Operators set wafer cassettes down on the deck of a transfer machine. It lies on an aluminium plate and fills an opening in the cabinet's top. Positions are from the opening's middle, x to the right.
- Opening 735 × 211, in PP sheet; the cabinet is screwed to the plate's frame only at its back wall, 330 behind the opening's middle; the plate lies 10 below the cabinet's surface, and the deck must be flush.
- Cassette nests at x −255 and 0. Each stands on eight 8 mm steel sleeves fixed in the plate: (±58.5, 48.5), (±58.5, −69.5), (±27, −80), (±39, 80.3) from its middle.
- Combs of 74 × 134, set up to 1 either way along y, rise through both nests; the blades under a quartz boat's table, sweeping 34 × 93, rise at x 255.
- 8 mm sensors from the plate look up at (46, 36) and (−46, −60) from each nest's middle, and at (281.8, −55).
- Traces of dilute acid and ammonia; wiped daily with alcohol and water.
- Fitted at 20 °C, used in rooms up to 35 °C; the air under the plate is 8 K warmer than the room.
- 40 a year.

The plate below carries the load, so the deck only has to be a clean, resistant surface: a PP sheet 10 thick, 734 × 209, routed with the windows and the nests' holes in one holding.

Its difficulty is warmth. PP grows about 0.13 mm per metre and kelvin more than the aluminium under it. Between the room's air and the machine's, the deck reaches about 39 °C, 19 K more than when it was fitted. The opening is in PP too and grows with it, so the seam of 0.5 stays at the left and right. The deck is therefore held in place at the middle nest, where the sleeves pass holes of 8.5, and grows outward from there. The left nest's farthest sleeves, 313 away, see 313 × 0.00013 × 19 = 0.8, and their holes of 10 give 1. The sensors' holes are 10 as well. The outermost of the eight M4 screws, at x ±359, see 359 × 0.00013 × 19 = 0.9. Round holes of 5.5 would give them 0.75, and counterbores of 9 would give their 7.6 heads only 0.7, so the warm deck would lack 0.2 there. These four holes are therefore slots 5.5 wide and 7 long in x, with counterbores 9 wide and 10.5 long, which give over 1.4. The other four screws, at x ±114, see only 0.3 and keep round holes. Counterbores 2.5 deep sink their button heads.

At the rear the seam closes, for the cabinet grows forward from its back wall. The opening's rear edge, 224.5 from that wall, comes forward by 224.5 × 0.00013 × 19 = 0.55, and the deck's, 104 from the opening's middle, goes back by 0.26. That is 0.8, for which a seam of 0.5 would lack 0.3. The deck's rear edge is therefore cut back by 1, so the seam there is 1.5 at 20 °C and 0.7 when warm.

The comb windows are 76 × 138, so at 20 °C 1 stays free on every side even with the comb at the end of its setting. The blades' window is 38 × 98.

CAD program (build123d, mm):

```python
"""Deck."""

import math
from build123d import *

X = Vector(1, 0, 0)
Y = Vector(0, 1, 0)
Z = Vector(0, 0, 1)
MID = Align.CENTER
MIN = Align.MIN
ABOVE = (MID, MID, MIN)
CUT = Mode.SUBTRACT
SIDES = (-1, 1)


def sin(degrees):
    return math.sin(math.radians(degrees))


def cos(degrees):
    return math.cos(math.radians(degrees))


def tan(degrees):
    return math.tan(math.radians(degrees))


def row(count, pitch, middle=0):
    return [middle + (k - (count - 1) / 2) * pitch for k in range(count)]


CAP = "Cap screw"
BUTTON = "Button screw"
PLAIN_WASHER = {4: (4.3, 9, 0.8), 5: (5.3, 10, 1)}


class Bolts:
    """A set of like screws. The points lie on the face of the tapped piece, and way is where the screws point."""
    def __init__(self, kind, d, length, grip, way, points, sink=0, through=0):
        self.kind, self.d, self.length = kind, d, length
        self.grip = grip  # what is clamped under the head
        self.way, self.points = way, points
        self.sink = sink  # depth of the counterbore
        self.through = through  # thickness of a piece that is tapped right through

    def moved_to(self, points):
        """The same screws at other points."""
        return Bolts(self.kind, self.d, self.length, self.grip, self.way, points, self.sink, self.through)


WAFER_D, WAFER_T, WAFERS, PITCH = 150, 0.675, 25, 4.76  # SEMI 150 mm wafer and cassette; a batch comes dry, and from the aligner with its flats up
WAFER_R, HALF_PITCH = WAFER_D / 2, PITCH / 2
CARRIER_L, FIRST_SLOT = 143, 14.53  # SEMI cassette and the boat over their end faces; from the H-bar's face to the first wafer
SLOT_YS = row(WAFERS, PITCH)
STATION_PITCH, STATION_Y = 255, 210
STATION_XS = row(3, STATION_PITCH)
STATIONS = [Vector(STATION_XS[0], STATION_Y), Vector(STATION_XS[1], STATION_Y), Vector(STATION_XS[2], STATION_Y + HALF_PITCH / 2)]
BOAT_SEAT_H = 100
PLATE = 12  # structural aluminium plate
HEIGHT = 645
WALL = 10
SKIRT_Z = 15  # gap over the floor
DECK_Z = SKIRT_Z + HEIGHT
FLOATING = {4: 5.5, 5: 7}  # wide holes, in which warm PP grows past the frame's screws
CORNER_R = 2.5  # corners of routed openings
DECK_L, DECK_W = 734, 210
DECK_AT = Vector(0, STATION_Y, DECK_Z - WALL)
DECK_REAR_CUT = 1  # the warm cabinet grows forward, and closes the seam at the deck's rear edge
DECK_COUNTERBORE, DECK_SINK = 9, 2.5
DECK_BOLTS = Bolts(BUTTON, 4, 16, WALL - DECK_SINK, -Z, [DECK_AT + (s * x, y, 0) for s in SIDES for x in (114, 359) for y in row(2, 194)], DECK_SINK, PLATE)
INNER_BOLTS = DECK_BOLTS.moved_to([p for p in DECK_BOLTS.points if abs(p.X) < STATION_PITCH])
END_POINTS = [p - DECK_AT for p in DECK_BOLTS.points if abs(p.X) > STATION_PITCH]
END_SLIDE = 1.5  # the end screws' holes are so much longer than wide, for the warm deck grows most there
NEST_H = 15
NEST_POCKET_W = 100
NEST_PLAY = 0.3
H_BAR_Y = SLOT_YS[-1] + FIRST_SLOT
NEST_RAIL_Y = -10.5
NEST_SCREW_IN = 8.5
NEST_GRIP = 8
SLEEVE_L = 20
SLEEVE_SINK = SLEEVE_L - WALL - NEST_GRIP
SLEEVE_DECK_HOLES = (10, 8.5)  # warm PP grows past the left nest's; the middle nest's keep the deck in place
NEST_RAIL_HOLES, NEST_FRONT_HOLES, NEST_REAR_HOLES = 118, 54, 78
COMB_W = 74
COMB_L = 134
COMB_GAP = 1
COMB_R = 3
SETTING = 2  # the combs slide so far in all along y, and are set to the nests
BLADE_XS, BLADE_T, BLADE_W = row(2, 26), 8, 90
TABLE_T = 8
TABLE_GAP = 1
TABLE_TOP = TABLE_GAP + TABLE_T
ROD_D, ROD_SLOT, ROD_ANGLES = 10, 2, (-49, -20, 20, 49)
BOAT_FLOOR, BOAT_FLANK = 0.35, 22.5  # the slots end in vees: at two heights, these centre a wafer and hold it upright, whatever its thickness
ROD_CIRCLE = WAFER_R + ROD_D / 2 - ROD_SLOT + (WAFER_T - BOAT_FLOOR) / 2 / tan(BOAT_FLANK)
RODS = [Vector(ROD_CIRCLE * sin(angle), 0, BOAT_SEAT_H - TABLE_TOP - ROD_CIRCLE * cos(angle)) for angle in ROD_ANGLES]  # from the middle of the boat's foot
SIGHT_AT = Vector(RODS[2].X, -55)  # under a lower rod of the boat, 23 away; without a boat nothing lies over the sensor
SEAT_SENSOR_X = 46  # the corners of their nuts stay outside the comb's window
SEAT_SENSORS = [Vector(SEAT_SENSOR_X, 36), Vector(-SEAT_SENSOR_X, -60)]  # under opposite corners of a cassette; each answers only while its foot lies within 1 of the deck
CARRIER_SENSORS = [*(station + off for station in STATIONS[:2] for off in SEAT_SENSORS), Vector(STATION_XS[2], STATION_Y) + SIGHT_AT]
SENSOR_DECK_HOLE = 10  # warm PP grows past the sensors, which stand in the top plate
TONGUE_W = BLADE_XS[1] - BLADE_XS[0] - BLADE_T


def facing(point, way, x_dir=None):
    """A place whose z axis points along way."""
    return Plane(point, x_dir=x_dir or (Y if abs(Vector(way).X) > 0.5 else X), z_dir=way).location


def bore(points, way, d, depth):
    with Locations(*[facing(p, way) for p in points]):
        Cylinder(d / 2, depth, align=ABOVE, mode=CUT)


def floating_holes(origin, *sets):
    for b in sets:
        bore([p - origin for p in b.points], -b.way, FLOATING[b.d], WALL)


def lift_windows(origin):
    """Outlines of what rises through deck and top plate: two combs, and the boat table's blades."""
    with Locations(*[(p.X - origin.X, p.Y - origin.Y) for p in STATIONS[:2]]):
        RectangleRounded(COMB_W + 2 * COMB_GAP, COMB_L + 2 * COMB_GAP + SETTING, COMB_R, mode=CUT)
    with Locations((STATIONS[2].X - origin.X, STATION_Y - origin.Y)):
        RectangleRounded(TONGUE_W + 2 * BLADE_T + 4, BLADE_W + 8, 3, mode=CUT)


def nest_screws(spacing):
    """They pass through the sleeves, and hold in the top plate."""
    washer = PLAIN_WASHER[4][2]
    return Bolts(CAP, 4, 30, washer + SLEEVE_L, -Z, [Vector(x, NEST_SCREW_IN, NEST_GRIP - SLEEVE_L) for x in row(2, spacing)], NEST_H - NEST_GRIP - washer, PLATE - SLEEVE_SINK)


NEST_BLOCKS = [*(("Nest rail", Pos(s * NEST_POCKET_W / 2, NEST_RAIL_Y) * Rot(0, 0, -90 * s), nest_screws(NEST_RAIL_HOLES)) for s in SIDES),
               ("Nest front block", Pos(0, H_BAR_Y - CARRIER_L - NEST_PLAY / 2) * Rot(0, 0, 180), nest_screws(NEST_FRONT_HOLES)),
               ("Nest rear block", Pos(0, H_BAR_Y + NEST_PLAY / 2), nest_screws(NEST_REAR_HOLES))]


def block_screws(blocks):
    return [screws.moved_to([(where * Pos(p)).position for p in screws.points]) for _, where, screws in blocks]


def sleeve_feet(station):
    return [station + Z * DECK_Z + p for screws in block_screws(NEST_BLOCKS) for p in screws.points]


with BuildPart() as deck:
    with BuildSketch():
        with Locations((0, -DECK_REAR_CUT / 2)):
            RectangleRounded(DECK_L, DECK_W - DECK_REAR_CUT, CORNER_R)
        lift_windows(DECK_AT)
    extrude(amount=WALL)
    bore([(p.X, p.Y - STATION_Y, 0) for p in CARRIER_SENSORS], Z, SENSOR_DECK_HOLE, WALL)
    bore([p - DECK_AT + Z * WALL for p in INNER_BOLTS.points], -Z, DECK_COUNTERBORE, DECK_SINK)
    floating_holes(DECK_AT, INNER_BOLTS)
    for width, floor in ((FLOATING[DECK_BOLTS.d], 0), (DECK_COUNTERBORE, WALL - DECK_SINK)):  # the end screws' slots
        with BuildSketch(Plane.XY.offset(floor)):
            with Locations(*[(p.X, p.Y) for p in END_POINTS]):
                SlotCenterToCenter(END_SLIDE, width)
        extrude(amount=WALL - floor, mode=CUT)
    for station, d in zip(STATIONS, SLEEVE_DECK_HOLES):
        bore([p - DECK_AT for p in sleeve_feet(station)], Z, d, SLEEVE_L)

result = deck.part
```
